A six-rotor drone's left rear arm plugs into a sleeve. This part holds the sleeve between the frame's floor and deck.

Datum: middle of the arm's collar; x outward along the arm's heading, y to the left, z up.

- Sleeve: 41.9 mm across from x = −103 to −83, then a 43 mm shoulder facing inboard. Its axis passes through the datum and rises 3° outward. A 3 mm pin enters from above, 87 mm inboard along that axis.
- Cables leave the sleeve's inboard end.
- Floor at z = −64, deck at z = 44.5. Both have holes on a line through (−92, 31.5), turned 17° from x towards y: for M4 at ±7.5 mm, for 4 mm dowels at ±16 mm.
- A web stands parallel to that line, its face 10 mm to the left.
- Load: 116 N upward at x = 411.
- Heading must survive repeated arm changes.
- 100 a year.

The sleeve lies beside the line of holes, not over it, so the post is a ring with an upright at its side. That also leaves the bore open for the cables. The two ends run at 17° to the ring, which no single extruded section gives, so at 100 a year I mill it from 6061 plate and bore the seat on an angle plate.

The load makes 116 × 504 = 58 N m at the ring. The longer half of the upright carries at most 32 N m of it. Its section is 11 × 22 mm, or 887 mm³, so the stress is about 36 MPa. The load also acts 31.5 mm beside the upright and bends it sideways: 116 × 31.5 = 3.7 N m, of which this half carries 2 N m on 444 mm³, or 4.5 MPa. Together that is about 40 MPa, far below the 240 MPa or so at which 6061-T6 yields.

The bore is 42 mm, leaving a thin bond line, with a spot face for the sleeve's shoulder. Each foot is 44 × 12 mm, with its edge 4 mm from the web. It has two M4 threads 12 mm deep and, outside them, two dowels 32 mm apart, which hold the heading without relying on screw clearance.

The model, in build123d:

```python
"""Left post."""

import math
from build123d import *

DIHEDRAL = 3
SEAM_Z = 382  # height of the collar's middle, the datum, over the ground
REAR_HEADING = 163  # of the left rear arm, in degrees from the drone's nose; the line of holes runs straight fore and aft
WALL = 2
BELLY_Z, CROWN_Z = 311, 453.5
FLOOR_TOP = BELLY_Z + WALL + 5
DECK_Z = CROWN_Z - WALL - 25
POST_L = DECK_Z - FLOOR_TOP
RING = (-103, -83)  # where a post holds its sleeve, along the arm
RING_R, SEAT_D, SPOT_D = 26, 42, 58
SPINE, SPINE_R, SPINE_THREAD = (26, 37), 6, (12, 15)  # upright of the rear posts, across the arm
REAR_FOOT, REAR_WAIST, REAR_NECK = (44, 12), 80, 20.5  # their feet lie along the plates' edges
REAR_SCREW_X, REAR_DOWEL_X, DOWEL_DEPTH = 7.5, 16, 8  # two dowels in each foot hold the arm's heading
PIN_SEAT = 2.98
UP = Rot(0, 0, 0)
DOWN = Rot(180, 0, 0)
FORE = Rot(0, 90, 0)
UNDER = (Align.CENTER, Align.CENTER, Align.MAX)
SIDES = (1, -1)
DOWEL_SEAT = 3.98
PITCH = {3: 0.5, 4: 0.7, 5: 0.8, 6: 1, 8: 1.25}  # metric coarse


def turned(outside, inside=None):
    """A body of revolution about z."""
    inside = inside or [(0, outside[0][1]), (0, outside[-1][1])]
    with BuildPart() as body:
        with BuildSketch(Plane.XZ):
            Polygon(*[(d / 2, z) for d, z in outside + inside[::-1]], align=None)
        revolve(axis=Axis.Z)
    return body.part


def tap_hole(d, thread, drilled):
    """A blind tapped hole below z = 0, with its drill's point."""
    core = d - PITCH[d]
    return turned([(0.01, -drilled), (core, 0.3 * core - drilled), (core, -thread), (d, -thread), (d, 0)])


RING_TOP = RING[1] + 2  # before the spot face is cut
REAR_FOOT_PLACE = Pos((RING[0] + RING_TOP) / 2, sum(SPINE) / 2) * Rot(0, 0, 180 - REAR_HEADING)
REAR_HOLES, REAR_DOWELS = ([tuple((REAR_FOOT_PLACE * Pos(way * x, 0)).position)[:2] for way in SIDES] for x in (REAR_SCREW_X, REAR_DOWEL_X))
POST_Z = (FLOOR_TOP - SEAM_Z, DECK_Z - SEAM_Z)
RING_Z = sum(RING) / 2 * math.tan(math.radians(DIHEDRAL))
TILTED = Rot(0, -DIHEDRAL, 0)
SLEEVE_PIN = Pos(RING[1] - 4, 0, RING_R)  # clocks the sleeve in its post and backs up the bond
SEAT_END = RING[0] - 3


def sleeve_seat():
    """The bore, spot face and pin hole that a sleeve takes out of its post."""
    with BuildPart() as seat:
        add(FORE * turned([(SEAT_D, SEAT_END), (SEAT_D, RING[1]), (SPOT_D, RING[1]), (SPOT_D, RING[1] + 10)]))
        with Locations(SLEEVE_PIN):
            Cylinder(PIN_SEAT / 2, 12)
    return TILTED * seat.part


def post_screws(points):
    return [Pos(x, y, z) * way for x, y in points for z, way in zip(POST_Z, (DOWN, UP))]


def rear_post_outline():
    """Ring, upright and the stock for the feet of the left rear post, seen along the arm as (across, height)."""
    middle = (sum(SPINE) / 2, sum(POST_Z) / 2)
    with BuildSketch() as outline:
        with Locations((0, RING_Z)):
            Circle(RING_R)
            Rectangle(SPINE[1], 2 * RING_R - 8, align=(Align.MIN, Align.CENTER))
        with Locations(middle):
            Rectangle(SPINE[1] - SPINE[0], POST_L)
            with GridLocations(0, (POST_L + REAR_WAIST) / 2, 1, 2):
                Rectangle(SPINE[1] - SPINE[0] + 2 * SPINE_R + 1, (POST_L - REAR_WAIST) / 2)
        fillet([v for v in outline.vertices() if abs(abs(v.Y - RING_Z) - RING_R + 4) < 0.01
            or abs(v.Y - middle[1]) < REAR_WAIST / 2 + 0.01 and min(abs(v.X - y) for y in SPINE) < 0.01], SPINE_R)
    return outline.sketch


hand = 1

middle = REAR_FOOT_PLACE.position.X
with BuildPart() as post:
    with BuildSketch(Plane.YZ.offset(middle)):
        add(rear_post_outline())
    extrude(amount=REAR_FOOT[0] / 2, both=True)
    for x, align in ((RING[0], Align.MAX), (RING_TOP, Align.MIN)):
        with Locations((x, 0, sum(POST_Z) / 2)):
            Box(REAR_FOOT[0], 4 * RING_R, REAR_WAIST, align=(align, Align.CENTER, Align.CENTER), mode=Mode.SUBTRACT)
    for z, way in zip(POST_Z, SIDES):
        with BuildSketch(Plane.XY.offset(z)):
            with Locations(REAR_FOOT_PLACE):
                Circle(REAR_FOOT[0])
                SlotOverall(*REAR_FOOT, mode=Mode.SUBTRACT)
        extrude(amount=way * REAR_NECK, mode=Mode.SUBTRACT)
    add(sleeve_seat(), mode=Mode.SUBTRACT)
    with Locations(*post_screws(REAR_HOLES)):
        add(tap_hole(4, *SPINE_THREAD), mode=Mode.SUBTRACT)
    with Locations(*post_screws(REAR_DOWELS)):
        Cylinder(DOWEL_SEAT / 2, DOWEL_DEPTH, align=UNDER, mode=Mode.SUBTRACT)
    if hand < 0:
        mirror(about=Plane.XZ, mode=Mode.REPLACE)

result = post.part
```
